Power enters our RF match box by a coaxial jack: 1,000 W at 13.56 MHz into 50 ohms. I need the conductor that takes it from the jack's pin, through a sensor board, to a copper strap.

All distances run along the jack's axis from the inner face of the earthed front wall. The jack's pin is 3 mm thick and ends at 7 mm; its insulator ends at 1 mm. The board lies from 8 to 9.6 mm. It has a 6.2 mm hole, and the conductor is soldered to the pad round it. A current sensor's insulating sleeve with a 6.1 mm bore follows, up to 20.6 mm. The strap's near face is at 24 mm, and an M3 screw clamps it from behind, entering 6.2 mm.

The pin joint must come apart with a hex key from the side. Room air, 300 boxes a year, one in each.

The line current is √(1000/50) = 4.5 A, which at 13.56 MHz flows only about 0.02 mm deep. The surface matters more than the core, so I turn the rod from free-cutting C360 brass and silver plate it.

It starts as 8 mm hexagon bar. The first 6 mm keep the hexagon as a head, and the rest is turned to 6 mm to pass the board and the sleeve. The head's shoulder bears on the board and fixes the depth for soldering.

The pin enters a 3.1 mm bore, 5.5 mm deep, and an M3 set screw in one flat grips it. From flat to bore there are 2.45 mm of metal, nearly five turns of thread. A plain 6 mm rod would give fewer than three.

The rod is 22 mm long. Its head stays 2 mm off the earthed wall, and its far end, tapped M3 to 7.5 mm, meets the strap.

CAD program (OpenSCAD, mm):

```openscad
/* Input rod. Its head lies between wall and board, and a set screw holds it on the jack's pin.
   z = 0 is the head's free end, 2 mm from the wall's inner face; z runs toward the strap. */

$fn = 96;
eps = 0.01;

PLATE = 10;
PITCH = 0.5;  // M3
KNOB_L = 24;
STRAP_Y = PLATE + KNOB_L;
SPACER = 8;
ROD_D = 6;
ROD_AF = 8;
ROD_HEAD = 6;
ROD_SCREW = 2.7;
JACK_PIN = 3;
BOARD_Y = PLATE + SPACER;
ROD_L = STRAP_Y - BOARD_Y + ROD_HEAD;
CHAMFER = 0.5;

// Hole from the origin down along z.
module drilled(d, depth) {
    translate([0, 0, -depth])
        cylinder(d = d, h = depth + eps);
}

module tapped(d, depth) {
    drilled(d, depth);
    drilled(d - PITCH, depth + 3 * PITCH);
}

module shaft() {
    rotate_extrude()
        polygon([
            [0, ROD_HEAD - eps],
            [ROD_D / 2, ROD_HEAD - eps],
            [ROD_D / 2, ROD_L - CHAMFER],
            [ROD_D / 2 - CHAMFER, ROD_L],
            [0, ROD_L]
        ]);
}

module rod() {
    difference() {
        union() {
            cylinder(r = ROD_AF / 2 / cos(30), h = ROD_HEAD, $fn = 6);
            shaft();
        }

        // jack's pin
        mirror([0, 0, 1])
            drilled(JACK_PIN + 0.1, ROD_HEAD - 0.5);

        // set screw
        translate([0, ROD_AF / 2, ROD_SCREW])
            rotate([-90, 0, 0])
                drilled(3, ROD_AF / 2);

        translate([0, 0, ROD_L])
            tapped(3, 7.5);
    }
}

rod();
```
